Inner half of a toy dinosaur's left leg, whose outer half meets it at the seam. Origin: hip axis at the seam; x forward, z up, depths inboard, mm.

- Hip connector: 18 mm round end at depth 9.8, two 2.6 x 1.4 keys 6.4 either side of the axis on a line rising 20° forward. Two 2.2 x 6.5 screws come through its 2 mm end, 5 either side of the axis, square to that line. A 5.8 x 4.5 plug passes through its middle.
- Torso: flat face at depth 10.8.
- Foot: pin at (0, -87), 8.4 across at the seam and 8.8 at depth 19.9, where its pocket ends; elsewhere its wall is at 11.5. The leg enters it through an opening from x = -23.8 to 32, where no 5 mm finger may get in.
- Levelling link: inside the leg, depth 4.6 to 7.6, with 13.6 eyes that start at 3.1. A 12.6 sleeve at the hip and a 10 mm post at the ankle cross this half, 16.9 from each axis at 34°, and swing 15° each way. This half must stop the swing.
- Two 1 mm leads leave at (9.5, -90).

Worst load: about 200 N along the whole leg. 60,000 a year.

Everything that crosses this half does so sideways, so it is an ABS moulding with a 2 mm wall that opens in that direction.

The thigh is 10.5 mm deep, which leaves 0.3 mm to the torso. A recess 0.7 mm deep centres the hip connector, with two key holes and two screw bosses. The window beside them passes the lead's plug.

Two curved slots let the link's sleeve and post through. The hip slot ends at 15° and stops the leg. The ankle slot runs to 16°, so that it never touches first and the foot's post is spared the blow.

At the ankle a 12.6 mm hub reaches to depth 19.7, so that the foot's pin bears close to its root. The bore is 9.1 mm there, which leaves 0.3 mm of play; its draft opens it to 9.5 mm at the seam, where the pin has 1.1 mm of play and doesn't bear. Beside the hub a flared eye guides the leads without an edge. The seam has a tongue, and the four screws have their heads on this side, out of sight.

CAD program (CadQuery, mm):

```python
"""Left leg inner. Its origin lies at the seam, 126 mm below the hip axis; it is drawn toward +y and mirrored at the end, so that depths run toward -y."""

import math
import cadquery as cq

WALL = 2.0
LEAST_DRAFT = 0.55
SKIN_DRAFT = 2.5
LINE_W, LINE_DEPTH = 0.8, 0.55  # moulded panel lines
MID = 1.3  # ribs and bosses reach this near to the skin
PLAY = 0.15  # a side, on moulded journals and seats
BELOW = -1.0  # a half body starts this far behind its seam
LIP, LIP_HIGH = 1.05, 1.2  # the stepped seam: a tongue, this far under the skin, lies in the other half's rebate
LEG_LENGTH = 87
ANKLE = (0, 39)
HIP = (0, ANKLE[1] + LEG_LENGTH)
LEG_Y = 42
FOOT_Y = 48.5
THIGH = [
    (-32, 121, 10, 6), (-26, 101, 10, 5), (-3, 89, 8, 4), (27, 77, 5, 3), (44, 78, 3, 5), (49, 91, 5, 9), (42, 119, 12, 10),
    (23, 145, 12, 9), (0, 154, 10, 6), (-23, 147, 9, 6),
]
THIGH_IN = 10.5
SHIN = [
    # Its lower end fills the foot's opening through the whole swing, so that no 5 mm finger gets in
    (-21.2, 48, 2, 0.5), (-22.5, 39.5, 0.6, 0.5), (-14, 39.5, 2, 2), (-6, 35, 4, 2), (18, 35, 4, 1), (30.5, 37.3, 1, 1), (29.8, 44, 2, 4),
    (29.5, 50, 5, 5), (26, 57, 2, 7), (32, 76, 4, 7), (30, 100, 4, 5), (-2, 104, 4, 5), (-15, 78, 10, 5), (-21.5, 56, 5, 4),
]
SHIN_IN = 10
GUARD = [  # the armour strip down the thigh
    (34, 96, 2, 1), (50.3, 92.5, 2, 2.5), (43.4, 119.5, 12, 2.5), (24, 146.2, 10, 2.5), (7, 153.3, 2, 1), (7, 138, 2, 1),
]
GUARD_IN = 8.5
FAR = 45
SCREW = {"d": 2.6, "length": 8, "head": 4.9, "high": 2.16, "pilot": 2.1, "clear": 2.9, "boss": 5.4, "recess": 5.4}
SMALL_SCREW = {"d": 2.2, "length": 6.5, "head": 4.2, "high": 1.83, "pilot": 1.75, "clear": 2.5, "boss": 4.6, "recess": 4.6}
SPIGOT, SCREW_FLOOR = 1.0, 1.6
HIP_SWING = 15
GUARD_LINES = [[(33, 117), (50, 121)], [(35, 112), (50, 116)]]
INNER_SHIN_LINES = [[(24, 82), (14, 74), (8, 60)], [(14, 56), (32, 59.5)], [(17, 52), (34, 55.5)]]
LEG_SCREWS = [(37, 93, 5), (-15, 112, 5), (-7, 68, 5), (-12, 139, 2)]
LINK_OFFSET = (14, 9.5)
LINK_POST_D = 10
LINK_SLEEVE = (12.6, 2.7)
HIP_JOURNAL_D, HIP_PILOT, HIP_SCREW_AT, HIP_KEY = 18, 0.7, 5, (6.4, 2.6)  # two pegs key it to the leg: radius and diameter
PLUG_WINDOW = (7.6, 5)  # passes a JST PHR-2 plug, 5.8 x 4.5
ANKLE_PIN_D, ANKLE_HUB_D = 8.4, 12.6
LEAD_EYE, LEAD_EYE_D = (9.5, 36), 3  # a flared eye beside the ankle's hub
LEVER_TILT = -20
EAR_HUB_Y = 28.4
SPANS = 16  # a pad is lofted through this many steps


def tan(degrees):
    return math.tan(math.radians(degrees))


def polar(centre, radius, degrees):
    return centre[0] + radius * math.cos(math.radians(degrees)), centre[1] + radius * math.sin(math.radians(degrees))


def xz(point, y=0.0):
    return cq.Vector(point[0], y, point[1])


def moved_in(corners, by, y=0.0):
    """The corners, at y, of an anticlockwise outline whose edges are each moved inward."""
    out = []
    for k, corner in enumerate(corners):
        p, a, b = xz(corner), xz(corners[k - 1]), xz(corners[(k + 1) % len(corners)])
        u, v = (p - a).normalized(), (b - p).normalized()
        along = (u + v).normalized()
        turn = u.x * along.z - u.z * along.x
        inward = cq.Vector(-along.z, 0, along.x) * ((by[k - 1] + by[k]) / (2 * u.dot(along)))
        shift = along * ((by[k - 1] - by[k]) / 2 * turn / (turn * turn + 0.12))
        out.append(p + inward + shift + cq.Vector(0, y, 0))
    return out


def arm_shares(points, arms, most):
    """How much of the way to its two neighbours each corner's rounding takes."""
    count = len(points)
    return [
        [min(arm / (points[j % count] - points[i]).Length, most) for j in (i - 1, i + 1)]
        for i, arm in enumerate(arms)
    ]


def rounded(points, shares):
    """A closed outline with rounded corners."""
    count, edges = len(points), []
    arms = [
        [p + (points[j % count] - p) * share for j, share in zip((i - 1, i + 1), shares[i])]
        for i, p in enumerate(points)
    ]
    for i, p in enumerate(points):
        edges.append(cq.Edge.makeBezier([arms[i][0], p, arms[i][1]]))
        edges.append(cq.Edge.makeLine(arms[i][1], arms[(i + 1) % count][0]))
    return cq.Wire.assembleEdges(edges)


def pad(corners, high, wall=0.0):
    """A flat-sided body on the +y side, with rounded corners and edges, wall inside its skin."""
    top, levels = high - wall, []
    for rise, share in ((0, 0), (0.6, 0), (0.93, 0), (0.99, 0.45), (1, 1)):
        y = BELOW + (top - BELOW) * rise
        levels.append(moved_in(corners, [wall + y * tan(SKIN_DRAFT) + share * max(c[3] - 0.55 * wall, 0.4) for c in corners], y))
    shares = arm_shares(levels[0], [max(c[2] - 0.3 * wall, 0.6) for c in corners], 0.46)

    # The levels are the poles of a Bezier curve up the side from each corner
    rims = []
    for step in range(SPANS + 1):
        t = step / SPANS
        weights = [math.comb(4, k) * t**k * (1 - t) ** (4 - k) for k in range(5)]
        points = [sum((p * w for p, w in zip(poles, weights)), cq.Vector(0, 0, 0)) for poles in zip(*levels)]
        rims.append(rounded(points, shares))
    return cq.Solid.makeLoft(rims)


def polygon(points):
    return cq.Face.makeFromWires(cq.Wire.makePolygon(points, close=True))


def block(x0, x1, y0, y1, z0, z1):
    return cq.Solid.makeBox(x1 - x0, y1 - y0, z1 - z0, cq.Vector(x0, y0, z0))


def turned(at, profile):
    """A round feature about an axis across the robot at (x, z), from a profile of (radius, y)."""
    return (
        cq.Workplane("ZY", origin=(at[0], 0, at[1]))
        .polyline([(-r, y) for r, y in profile]).close()
        .revolve(360, (0, 0, 0), (0, 1, 0))
        .val()
    )


def post(at, d, y0, y1, draft=0.6):
    """A round post of diameter d at y0, which widens toward y1 by its draft."""
    return turned(at, [(0, y0), (d / 2, y0), (d / 2 + abs(y1 - y0) * tan(draft), y1), (0, y1)])


def on_lever(x, z):
    """The place (x, z) of the point x, z of the lever's frame, which leans by its tilt."""
    return polar(polar(HIP, x, -LEVER_TILT), z, 90 - LEVER_TILT)


def rectangle(x0, x1, z0, z1):
    return [(x0, z0), (x1, z0), (x1, z1), (x0, z1)]


def banks(points, width):
    """The two sides of a line of that width through points (x, z)."""
    ways = [(xz(b) - xz(a)).normalized() for a, b in zip(points, points[1:])]
    steps = [
        cq.Vector(-(u + v).z, 0, (u + v).x) * (width / 2 / (1 + u.dot(v)))
        for u, v in zip([ways[0], *ways], [*ways, ways[-1]])
    ]
    return [[(p[0] + step.x * side, p[1] + step.z * side) for p, step in zip(points, steps)] for side in (-1, 1)]


def line(points, y=8):
    """A panel line, straight across the body; it has its width at y, and opens by its draft."""
    right, left = banks(points, LINE_W + 2 * (-3 - y) * tan(LEAST_DRAFT))
    corners = right + left[::-1]
    near = [xz(c, -3) for c in corners]
    far = moved_in(corners, [-(FAR + 3) * tan(LEAST_DRAFT)] * len(corners), FAR)
    sides = [polygon([near[k - 1], near[k], far[k], far[k - 1]]) for k in range(len(corners))]
    return cq.Solid.makeSolid(cq.Shell.makeShell([polygon(near), polygon(far), *sides]))


def pin_slot(centre, radius, start, end, pin, y0, y1):
    """An arc slot with play at its sides, whose ends stop a pin at the angles start and end."""
    short = math.degrees((PLAY - 0.02) / radius)
    start, end, width = start + short, end - short, pin + 2 * PLAY
    middle, outer, inner = (start + end) / 2, radius + width / 2, radius - width / 2
    return (
        cq.Workplane("XZ", origin=(0, y0, 0))
        .moveTo(*polar(centre, outer, start))
        .threePointArc(polar(centre, outer, middle), polar(centre, outer, end))
        .threePointArc(polar(polar(centre, radius, end), width / 2, end + 90), polar(centre, inner, end))
        .threePointArc(polar(centre, inner, middle), polar(centre, inner, start))
        .threePointArc(polar(polar(centre, radius, start), width / 2, start - 90), polar(centre, outer, start))
        .close()
        .extrude(y0 - y1)
        .val()
    )


def engraved(skin, marks, depth=LINE_DEPTH):
    """A skin with its panel lines sunk in."""
    return skin(0.0).cut(*marks).fuse(skin(depth))


def inside(bodies, features, start=0.2):
    """Ribs and bosses, ended within the wall from y = start on."""
    beyond = block(-300, 300, start, FAR + 5, -50, 300).cut(*bodies)
    return [min(feature.cut(beyond).Solids(), key=lambda s: s.BoundingBox().ymin) for feature in features]


def seam():
    """All that lies behind the seam of a half shell."""
    return block(-300, 300, -FAR, 0, -50, 300)


def screw_tube(place, screw):
    return post(place, screw["recess"] + 2.6, -place[2], FAR)


def screw_recess(place, screw):
    """The head's well, the clearance hole and the socket for the other half's boss."""
    y, r, clear, socket = -place[2], screw["recess"] / 2, screw["clear"] / 2, screw["boss"] / 2 + 0.1
    seat = y + SPIGOT + SCREW_FLOOR
    return turned(place, [
        (0, y - 1), (socket + 0.2, y - 1), (socket + 0.2, y), (socket, y + 0.3), (socket, y + SPIGOT), (clear, y + SPIGOT),
        (clear, seat), (r, seat), (r + (FAR - seat) * tan(0.6), FAR), (0, FAR),
    ])


def pilot(at, screw, mouth, floor):
    r, way = screw["pilot"] / 2, math.copysign(1, floor - mouth)
    return turned(at, [
        (0, mouth - way * 0.1), (r + 0.35, mouth - way * 0.1), (r + 0.03, mouth + way * 0.4),
        (r + 0.03 - abs(floor - mouth) * tan(LEAST_DRAFT), floor), (0, floor),
    ])


def thigh_skin(wall=0.0):
    return pad([(*c[:3], 2) for c in THIGH], THIGH_IN, wall)


def shin_skin(wall=0.0):
    return pad([(*c[:3], 2) for c in SHIN], SHIN_IN, wall)


def guard_skin(wall=0.0):
    return pad(GUARD, GUARD_IN, wall)


LINK_RADIUS, LINK_ANGLE = math.hypot(*LINK_OFFSET), math.degrees(math.atan2(LINK_OFFSET[1], LINK_OFFSET[0]))
HIP_SCREWS = [on_lever(0, way * HIP_SCREW_AT) for way in (1, -1)]


def plug_window(y0, y1):
    """On the hip axis, in line with the connector's keys."""
    w, h = PLUG_WINDOW
    points = [xz(on_lever(x, z), y0) for x, z in rectangle(-w / 2, w / 2, -h / 2, h / 2)]
    rim = rounded(points, arm_shares(points, [0.8] * 4, 0.45))
    return cq.Solid.extrudeLinear(cq.Face.makeFromWires(rim), cq.Vector(0, y1 - y0, 0))


def leg_hollow(wall):
    return [thigh_skin(wall), shin_skin(wall), guard_skin(wall)]


def lead_eye():
    r = LEAD_EYE_D / 2
    profile = [(0, -2), (r + 1.2, -2), (r + 0.3, -0.5), (r, 0.2), (r + 0.2, 0.9), (r + 0.8, 2), (0, 2)]
    return (
        cq.Workplane("YZ", origin=(LEAD_EYE[0], 0, LEAD_EYE[1]))
        .polyline([(-r, h) for r, h in profile]).close()
        .revolve(360, (0, 0, 0), (0, 1, 0))
        .val()
    )


def leg_lip():
    """The tongue along the half shell's seam."""
    short = 0.3
    ankle = block(-ANKLE_HUB_D / 2 - 2 - short, LEAD_EYE[0] + LEAD_EYE_D + 1 + short, -5, 5, 0, ANKLE[1] + 5)
    sheet = polygon([xz(p) for p in rectangle(-300, 300, -50, 300)])
    around = sheet.cut(*leg_hollow(LIP)).Faces()
    band = sheet.cut(*leg_hollow(WALL - 0.05)).cut(*around).cut(ankle)
    return [cq.Solid.extrudeLinear(face, cq.Vector(0, -LIP_HIGH, 0)) for face in band.Faces() if face.Area() > 2]


# Bosses
end, bore = EAR_HUB_Y - WALL - 0.2 - (FOOT_Y - LEG_Y), ANKLE_PIN_D / 2 + PLAY + 0.2
bosses = [screw_tube(p, SCREW) for p in LEG_SCREWS]
bosses.append(post(ANKLE, ANKLE_HUB_D - 0.5, 0, FAR))
bosses += [post(at, SMALL_SCREW["boss"], 4, FAR) for at in HIP_SCREWS]

# Holes
seat = THIGH_IN - HIP_PILOT
holes = [screw_recess(p, SCREW) for p in LEG_SCREWS]
holes += [
    turned(ANKLE, [(0, -1), (bore + end * tan(LEAST_DRAFT), -1), (bore, end - 0.4), (bore + 0.4, end + 0.1), (0, end + 0.1)]),
    lead_eye(),
    post(HIP, HIP_JOURNAL_D + 0.1, seat, FAR, 8),
    plug_window(3, FAR),
    *(pilot(at, SMALL_SCREW, seat, 3.5) for at in HIP_SCREWS),
    *(post(on_lever(way * HIP_KEY[0], 0), HIP_KEY[1] + 0.1, 7, FAR) for way in (1, -1)),
]
holes += [
    pin_slot(at, LINK_RADIUS, LINK_ANGLE - swing, LINK_ANGLE + swing, d, 6, FAR)
    for at, swing, d in ((HIP, HIP_SWING, LINK_SLEEVE[0]), (ANKLE, HIP_SWING + 1, LINK_POST_D + 0.15))
]

# The half shell
leg = (
    cq.Workplane(obj=thigh_skin())
    .union(engraved(shin_skin, [line(points) for points in INNER_SHIN_LINES]))
    .union(engraved(guard_skin, [line(points) for points in GUARD_LINES]))
    .union(post(ANKLE, ANKLE_HUB_D, end, -1))
    .val()
)
leg = leg.cut(*leg_hollow(WALL), seam()).clean()
leg = leg.fuse(*inside(leg_hollow(MID), bosses)).clean()
leg = leg.cut(*holes).clean()
leg = leg.fuse(*leg_lip()).clean()

result = cq.Workplane(obj=leg).mirror("XZ")
```
